This block holds a cuvette, 12.5 mm square and 45 mm tall, in a beam 15 mm above its foot, on a reader's warm roof; 800 are built yearly. From the cuvette's axis and the roof's top, with x along the beam, M3 screws come up at x = -18 and 10 mm, y = 6 mm, the foam round its foot is open from x = -28 to 20 and y = -21 to 33 mm, and the case's port, open over x = ±12.5 and y = -13.5 to 25.5 mm, lies between z = 44.5 and 48 mm, sealed from below by a 5 mm foam gasket that needs 30% squeeze. A fibre in a 3 mm ferrule, a 6 mm lens of 10 mm focal length and a 6 mm photodiode share the beam's axis, a 6 mm wide leaf spring, screwed on top at y = 18.5 mm, reaches 18 mm down to press the cuvette toward -y, and spilled liquid must leave through an M5 hose nipple on the -y side.

Cuvette and optics must stay in line, so one block of aluminium 6061-T6 holds them all. It is milled, and anodised black against stray light.

The pocket is 12.8 mm square and 29 mm deep, so 16 mm of cuvette stands out for the fingers. Bores of 4.5 mm clear its corners, which a cutter would leave round. An 8 mm slot gives the leaf spring room.

The beam's axis is 15 mm above the pocket's floor. From the +x side, one 6.1 mm bore takes the photodiode, crosses the pocket and ends as the lens seat. The ferrule's shoulder on the far side sets the fibre 10.6 mm from the lens, just beyond its focal length.

The M5 drain is centred on the pocket's floor, so its lower half lies beneath the liquid. A standing cuvette covers it, though, as the spring presses the cuvette against the drain's mouth. In a plain floor, about 0.7 mm would part the drain from the nearest corner bores, so a spill would be shut in and could rise the 12 mm to the bore of lens and photodiode. The four corner bores, which stay open beside the cuvette's corners, therefore go 1.5 mm below the pocket's floor, and grooves in that floor, 4 mm wide and 1.5 mm deep, join them to the drain: one along y = -4.4 mm across the drain, one along y = 4.4 mm, and one between them along x = 0. A groove for the -y bores alone would leave what runs down the spring's slot to seep past the cuvette's sides, where the play is 0.3 mm in all. The cuvette stands on the two pads that are left, 4.4 x 4.8 mm each.

A 22 x 36 mm neck passes the port with 1.5 mm clearance and ends 2 mm above it, which keeps drops outside. Its step at 41 mm squeezes the gasket to 3.5 mm.

The part in build123d (millimetres):

```python
"""Cuvette holder."""

from math import radians, tan
from build123d import *

CUT, LOW = Mode.SUBTRACT, (Align.CENTER, Align.CENTER, Align.MIN)
UP = (0, 0, 1)
DOWN = (0, 0, -1)
LEFT = (-1, 0, 0)
AFT = (0, 1, 0)
PITCH = {3: 0.5, 4: 0.7, 5: 0.8, 6: 1}
MILL_R = 2.2


def grid(xs, ys):
    return [(x, y) for x in xs for y in ys]


def square(x, y, a, b=None):
    return grid((x - a / 2, x + a / 2), (y - (b or a) / 2, y + (b or a) / 2))


def at(place, *point):
    return tuple((place * Pos(*point)).position)


def way(place, direction):
    return tuple((place * Pos(*direction)).position - place.position)


def on(z, points):
    return [(p[0], p[1], z) for p in points]


LENS_SEAT = 6.1
LENS_SINK = 3
BEAM_D = 5
FERRULE_D, FERRULE_L, PROUD, SHOULDER_D, SHOULDER_L = 3, 6, 2, 2, 2
LEAD_IN = 0.8
HOLDER = (-26, 18, -19, 31)
HOLDER_H = 50
NECK = (-11, 11, -12, 24)
NECK_Z = 41
POCKET = 12.8
POCKET_DEEP = 29
BEAM_OVER_FLOOR = 15
CORNERS, CORNER_D = square(0, 0, POCKET - 2), 4.5
SPILL_W, SPILL_DEEP = 4, 1.5  # grooves in the pocket's floor
SPILL_Y = (POCKET - SPILL_W) / 2
CUVETTE_BEAM = HOLDER_H - POCKET_DEEP + BEAM_OVER_FLOOR
DRAIN = (0, HOLDER[2], HOLDER_H - POCKET_DEEP)
DRAIN_TAP = (5, 13)
HOLDER_SCREWS = ((-18, 6), (10, 6))
LEAF_SCREW_Y = 18.5
HOLDER_SEATS = [(Plane((HOLDER[0] + FERRULE_L, 0, CUVETTE_BEAM), x_dir=UP, z_dir=LEFT).location, NECK_Z - CUVETTE_BEAM)]


def outline(x0, x1, y0, y1, r=0, plane=Plane.XY):
    with BuildSketch(plane) as sketch:
        with Locations(((x0 + x1) / 2, (y0 + y1) / 2)):
            RectangleRounded(x1 - x0, y1 - y0, r) if r else Rectangle(x1 - x0, y1 - y0)
    return sketch.sketch


def block(x0, x1, y0, y1, z0, z1, r=0, taper=0, mode=Mode.ADD):
    face = outline(x0, x1, y0, y1, r, Plane.XY.offset(z0)).face()
    return extrude(face if z1 > z0 else -face, abs(z1 - z0), taper=taper, mode=mode)


def facing(direction, points):
    return [Plane(p, z_dir=direction).location for p in points]


def peg(d, length, points=((0, 0, 0),), along=UP, draft=0, mode=Mode.ADD):
    with Locations(*facing(along, points)):
        if draft:
            Cone(d / 2, d / 2 + length * tan(radians(draft)), length, align=LOW, mode=mode)
        else:
            Cylinder(d / 2, length, align=LOW, mode=mode)


def bore(d, depth, points=((0, 0, 0),), along=UP, draft=0):
    peg(d, depth, points, along, draft, CUT)


def tapped(d, depth, points, along=UP):
    bore(d, depth, points, along)
    bore(d - PITCH[d], depth + 3 * PITCH[d], points, along)


def ferrule_taps(seats):
    return [(3, reach, [at(place, reach, 0, FERRULE_L / 2)], way(place, LEFT)) for place, reach in seats]


def ferrule_seats(seats):
    """A shoulder sets each fibre's focus, and a set screw holds it."""
    for place, _ in seats:
        bore(FERRULE_D, FERRULE_L + PROUD, [place.position], way(place, UP))
        bore(SHOULDER_D, SHOULDER_L, [place.position], way(place, DOWN))
    for taps in ferrule_taps(seats):
        tapped(*taps)


half = POCKET / 2
with BuildPart() as holder:
    block(*HOLDER, 0, NECK_Z, r=2)
    block(*NECK, NECK_Z, HOLDER_H, r=2)
    block(-half, half, -half, half, HOLDER_H - POCKET_DEEP, HOLDER_H, mode=CUT)  # takes the standard 12.5 cuvette
    block(-half, half, -half, half, HOLDER_H - LEAD_IN, HOLDER_H, r=MILL_R, taper=-45, mode=CUT)
    bore(CORNER_D, POCKET_DEEP + SPILL_DEEP, on(HOLDER_H, CORNERS), DOWN)
    with BuildSketch(Plane.XY.offset(HOLDER_H - POCKET_DEEP)):  # joins the corner bores to the drain, under the cuvette
        with Locations((0, -SPILL_Y), (0, SPILL_Y)):
            SlotOverall(POCKET, SPILL_W)
        Rectangle(SPILL_W, 2 * SPILL_Y)
    extrude(amount=-SPILL_DEEP, mode=CUT)
    block(-4, 4, 0, 14, HOLDER_H - 19, HOLDER_H, r=3.2, mode=CUT)
    for d, x in ((LENS_SEAT, -half - LENS_SINK), (BEAM_D, HOLDER[0] + FERRULE_L + SHOULDER_L)):
        bore(d, HOLDER[1] - x, [(HOLDER[1], 0, CUVETTE_BEAM)], LEFT)
    ferrule_seats(HOLDER_SEATS)
    tapped(*DRAIN_TAP, [DRAIN], AFT)
    tapped(3, 8, HOLDER_SCREWS)
    tapped(3, 8, [(0, LEAF_SCREW_Y, HOLDER_H)], DOWN)

result = holder.part
```
